The shell is the silver ring that people see round a pool robot. It closes the gap between cover and deck and hides the side latches. No screw may show.

Millimetres; x across, y along, z from the pool floor; mirrored to four quarters. The cover's side stands 0.4 inside a line through (107, 0, 120), (101, 56, 117), (75, 117, 105), (39, 151, 86), (0, 159, 81). Outlet rims 99 wide come down to z 83 at both ends. The deck offers screw seats at (122, 70) and (94, 127), z 86, reached from below. Its side wall ends at x 147, z 76; the wall's edge rises to z 83 at the corners and falls to z 62 at the ends, y 173.5.

Latches, 44 wide, have their outer face at x = ±152.4. They may bend outward 2.4 at z 56 and no further; their feet, below z 48, must stay free for fingers.

The robot must stay within 400 × 400. Someone may carry it by the shell: 80 N. Sun and chlorine. 50,000 a year.

Colour and shape have to last in the sun, so the shell is ASA, moulded with a 2.5 mm wall that thins to 2 mm at the lower edge and to about 1.5 mm under the scoops. As drawn, it swells to 3.8 mm at the top of the skirts and to about 4 mm at the foot of the collar round the cover; these cool slowest and can sink on the outside. Before the mould is made, the skirts' inner face must move out there to leave 2.5 mm. The collar's inner face must keep its top edge, which closes the gap to the cover, and lean outward below it to leave 2.5 mm at the foot.

It is one closed band: a collar 3.2 mm wide stands round the cover, a flank falls from it, and a rolled edge turns down over the deck. On each side the edge drops to a skirt that ends at z 55. That hides the latch's spring and leaves its foot open to the fingers. Over the skirts the ring is 326 mm wide.

Eight bosses, 6.4 mm across at their feet, come down to the deck's seats and take thread-forming screws from below. At 80 N each screw carries about 10 N if they share evenly. The holes stop short of the skin, so no screw shows outside. The bosses themselves may: their walls are 2.2 to 2.4 mm thick at the root, and under a 2.5 mm skin only about 1.5 mm is safe from sink marks. Give the flank a fine grain in the mould, and look for marks on the first mouldings.

Behind each skirt two ribs, 1.2 mm thick at their lower end, end at x = 154.8 and stop the latch after 2.4 mm. Their draft brings them to 1.8 mm under the flank, so look for marks there too. Each skirt also has two slits, and the flanks have four shallow scoops.

The model, in CadQuery:

```python
"""Shell."""

import math
import cadquery as cq

WALL = 2.5
PILOT_D = 2.3
BOSS_D = 6.4
SEAM = [(148, 0), (147.9, 32), (147.5, 62), (144.5, 91), (133, 116), (114, 139), (93, 157), (75, 167), (56, 171), (29, 173), (0, 174)]
EDGE = [(162, 0, 80), (161, 36, 80), (158, 70, 81), (148, 99, 83), (131, 124, 85), (112, 144, 87), (94, 158, 86), (77, 167, 79), (58, 171, 69), (29, 172.5, 66), (0, 173, 66)]
FLANK = [(140, 0, 103), (139, 33, 103), (135, 63, 102), (125, 89, 101), (111, 113, 99), (96, 133, 96), (82, 147, 90), (67, 157, 79), (50, 165, 71), (26, 168.5, 68), (0, 170, 67.5)]
COLLAR = [(107, 0, 120), (105, 29, 119), (101, 56, 117), (94, 79, 114), (85, 100, 110), (75, 117, 105), (65, 131, 98), (53, 142, 92), (39, 151, 86), (20, 157, 82), (0, 159, 81)]
COLLAR_H, COLLAR_W = [6, 6, 6, 6, 6, 7, 8, 10, 11, 11, 11], 3.2  # over the flank
SKIRT_Z, SKIRT_TOP_Y, SKIRT_FOOT_Y = 55, 73, 52
SLIT_Y, SLIT_W, SLIT_H = 44, 2.6, 9
SCOOP_X, SCOOP_Y, SCOOP_W, SCOOP_L, SCOOP_DIP = 132, 48, 16, 24, 4
SHELL_SCREWS, SHELL_TOWER_Z = [(122, 70), (94, 127)], 86
LATCH_X = 150.8
LATCH_T = 1.6
LATCH_STOP_Y, LATCH_STOP_Z, LATCH_PULL = 12, 56, 2.4  # ribs in the skirt end the latch's travel


def ease(t):
    t = min(max(t, 0), 1)
    return t * t * (3 - 2 * t)


def corners(*spots):
    """Each spot in all four quarters."""
    return list(dict.fromkeys((sx * x, sy * y) for x, y in spots for sx in (1, -1) for sy in (1, -1)))


def around(quarter):
    """The points of a whole ring from those of its quarter."""
    half = [cq.Vector(p) for p in quarter] + [cq.Vector(-p.x, p.y, p.z) for p in map(cq.Vector, quarter[-2::-1])]
    return half + [cq.Vector(p.x, -p.y, p.z) for p in half[-2:0:-1]]


def closed_curve(quarter):
    points = around(quarter)
    return cq.Edge.makeSpline(points, periodic=True, parameters=[k / len(points) for k in range(len(points) + 1)])._geomAdaptor()


def spans(quarter):
    """A smooth closed line through a ring's points, as one edge for each row of the skin's tables."""
    curve, count, steps = closed_curve(quarter), 4 * (len(SEAM) - 1), (len(quarter) - 1) // (len(SEAM) - 1)
    stations = [[(span + k / steps) / count for k in range(steps + 1)] for span in range(count)]
    return [
        cq.Edge.makeSpline(
            [cq.Vector(curve.Value(t)) for t in ts],
            tangents=[cq.Vector(curve.DN(t, 1)) for t in (ts[0], ts[-1])],
            parameters=ts,
            scale=False,
        )
        for ts in stations
    ]


def finer(quarter, times=6):
    """The same ring through more points."""
    curve, count = closed_curve(quarter), (len(quarter) - 1) * times
    return [cq.Vector(curve.Value(k / count / 4)) for k in range(count + 1)]


def headings(quarter):
    """The way that a ring runs at each of its points."""
    points = around(quarter)
    return [(points[k + 1] - points[k - 1]) * 8 - (points[k + 2] - points[k - 2]) for k in range(len(quarter))]


def moved(quarter, out=0.0, up=0.0):
    """A ring moved outward and up; each is one size, or one for each point."""
    each = lambda v: v if isinstance(v, list) else [v] * len(quarter)
    return [cq.Vector(p.x, p.y, p.z + u) + cq.Vector(t.y, -t.x, 0).normalized() * o
            for p, t, o, u in zip(map(cq.Vector, quarter), headings(quarter), each(out), each(up))]


def arch(first, middle, last):
    """The three rings that steer a band from first through middle to last."""
    return [first, [m * 2 - (a + b) * 0.5 for a, m, b in zip(first, middle, last)], last]


def patch(edges):
    """A face from the first edge to the last, drawn toward the one between."""
    face = cq.Face.makeRuledSurface(edges[0], edges[-1])
    if len(edges) == 2:
        return face
    bounds, surface, steer = face._uvBounds(), face._geomAdaptor(), edges[1]._geomAdaptor().BSpline()
    surface.IncreaseDegree(3, 2)
    for k in range(1, 5):
        surface.SetPole(k, 2, steer.Pole(k))
    return face.trim(*bounds)


def band(*runs):
    """Faces over each run of rings, and straight on to the first ring of the next run."""
    links = [[run[-1], after[0]] for run, after in zip(runs, runs[1:]) if run[-1] is not after[0]]
    return [patch(edges) for run in (*runs, *links) if len(run) > 1 for edges in zip(*map(spans, run))]


def flank(share, wall=0.0):
    """A ring on the shell's flank, from 0 at the collar to 1 at the edge, or so far inside it."""
    foot = moved(COLLAR, [COLLAR_W + h / 9 for h in COLLAR_H], [1 - h for h in COLLAR_H])
    at = lambda s: [f * ((1 - s) * (1 - 2 * s)) + cq.Vector(m) * (4 * s * (1 - s)) + cq.Vector(e) * (s * (2 * s - 1)) for f, m, e in zip(foot, FLANK, EDGE)]
    share = share if isinstance(share, list) else [share] * len(EDGE)
    return [at(s)[k] - (at(s + 0.01)[k] - at(s - 0.01)[k]).cross(headings(at(s))[k]).normalized() * wall for k, s in enumerate(share)]


def shell_hem(out=0.0, up=0.0):
    """The shell's lower edge, which drops to a skirt on each side."""
    edge = finer(EDGE)
    drop = [(p.z - 2.8 - SKIRT_Z) * ease((SKIRT_TOP_Y - p.y) / (SKIRT_TOP_Y - SKIRT_FOOT_Y)) for p in edge]
    return moved(edge, [0.3 + out + d / 45 for d in drop], [up - 2.8 - d for d in drop])


def shell_skin():
    """Collar, flank, rolled edge and skirts as one band."""
    width = [(cq.Vector(e) - f).Length for e, f in zip(EDGE, flank(0))]
    across = lambda start, short, t: [start / w + (1 - (start + short) / w) * t for w in width]
    top = arch(*(flank(across(2.5, 1.5, t)) for t in (0, 0.5, 1)))
    lip = [moved(COLLAR, COLLAR_W - 1.2), moved(COLLAR, COLLAR_W - 0.1), moved(COLLAR, COLLAR_W, -1.2)]
    root = [[f + (c - f).normalized() * 2.5 for f, c in zip(flank(0), lip[-1])], flank(0), top[0]]
    inside = moved(COLLAR)
    runs = [[inside], lip, root, top, [top[-1], moved(EDGE), moved(EDGE, 0.1, -1.5)], [shell_hem()], [shell_hem(-2)],
            arch(*(flank(across(0, 3.2, t), WALL) for t in (1, 0.5, 0))), [moved(COLLAR, 0.15, [0.5 - h for h in COLLAR_H])], [inside]]
    return cq.Solid.makeSolid(cq.Shell.makeShell(band(*runs)))


def skin_at(solid, x, y, depth=0.0):
    """The plane that touches the top of a solid at x, y, or lies so deep under it."""
    face = solid.facesIntersectedByLine((x, y, 200), (0, 0, -1))[0]
    line = cq.Edge.makeLine(cq.Vector(x, y, 0), cq.Vector(x, y, 200)).split(face)
    point = sorted((v.Center() for v in line.Vertices()), key=lambda p: p.z)[1]
    normal = face.normalAt(point)
    normal = normal * math.copysign(1, normal.z)
    return cq.Plane(point - normal * depth, cq.Vector(0, 1, 0).cross(normal), normal)


def over(plane):
    return cq.Workplane(plane).box(70, 70, 40, centered=(True, True, False))


def pilot(x, y, z0, z1):
    """The cored hole of a thread-forming screw that enters at z0, with its lead-in."""
    r = PILOT_D / 2
    return (
        cq.Workplane("XZ", origin=(x, y, 0))
        .polyline([(0, z0), (r + 0.4, z0), (r, z0 + 0.5), (r - (z1 - z0) / 110, z1), (0, z1)])
        .close()
        .revolve(360, (0, 0, 0), (0, 1, 0))
    )


skin = shell_skin()
added, removed = cq.Workplane(), cq.Workplane()
for x, y in corners(*SHELL_SCREWS):
    under = skin_at(skin, x, y, WALL / 2)
    high = 120 - SHELL_TOWER_Z
    boss = cq.Solid.makeCone(BOSS_D / 2, BOSS_D / 2 + high * math.tan(math.radians(0.6)), high, cq.Vector(x, y, SHELL_TOWER_Z), cq.Vector(0, 0, 1))
    added.add(cq.Workplane(obj=boss).cut(over(under)))
    removed.add(pilot(x, y, SHELL_TOWER_Z, under.origin.z - 2))

for x, y in corners((SCOOP_X, SCOOP_Y)):  # a shallow scoop at each end of the grip, deepest at its outer end
    floor = skin_at(skin, x, y, 0.5).rotated((-math.copysign(SCOOP_DIP, y), 0, 0))
    scoop = (
        cq.Workplane(cq.Plane((x, y, floor.origin.z + 10), (1, 0, 0), (0, 0, -1)))
        .slot2D(SCOOP_L + 2, SCOOP_W + 2, 90)
        .extrude(22, taper=5)
    )
    removed.add(scoop.intersect(over(floor)))

# the latches' stops
stop = LATCH_X + LATCH_T + LATCH_PULL
web = (
    cq.Workplane("XZ")
    .polyline([(stop, LATCH_STOP_Z), (EDGE[0][0] - 0.7, LATCH_STOP_Z), (EDGE[0][0] - 2.5, 81.5), (stop - 1, 87.7), (stop - 0.6, LATCH_STOP_Z + 4.8)])
    .close()
    .extrude(20, both=True)
)
stops = web.intersect(
    cq.Workplane("XY", origin=(0, 0, LATCH_STOP_Z))
    .pushPoints([(stop, -LATCH_STOP_Y), (stop, LATCH_STOP_Y)])
    .rect(20, 1.2)
    .extrude(90 - LATCH_STOP_Z, taper=-0.55)
)
added.add(stops).add(stops.rotate((0, 0, 0), (0, 0, 1), 180))

skirt_slits = (
    cq.Workplane("XY", origin=(0, 0, SKIRT_Z - 1))
    .pushPoints(corners((EDGE[1][0], SLIT_Y)))
    .rect(14, SLIT_W)
    .extrude(SLIT_H + 1, taper=3)
)
removed.add(skirt_slits)

result = cq.Workplane(obj=skin).union(added, clean=False).cut(removed, clean=False)
```
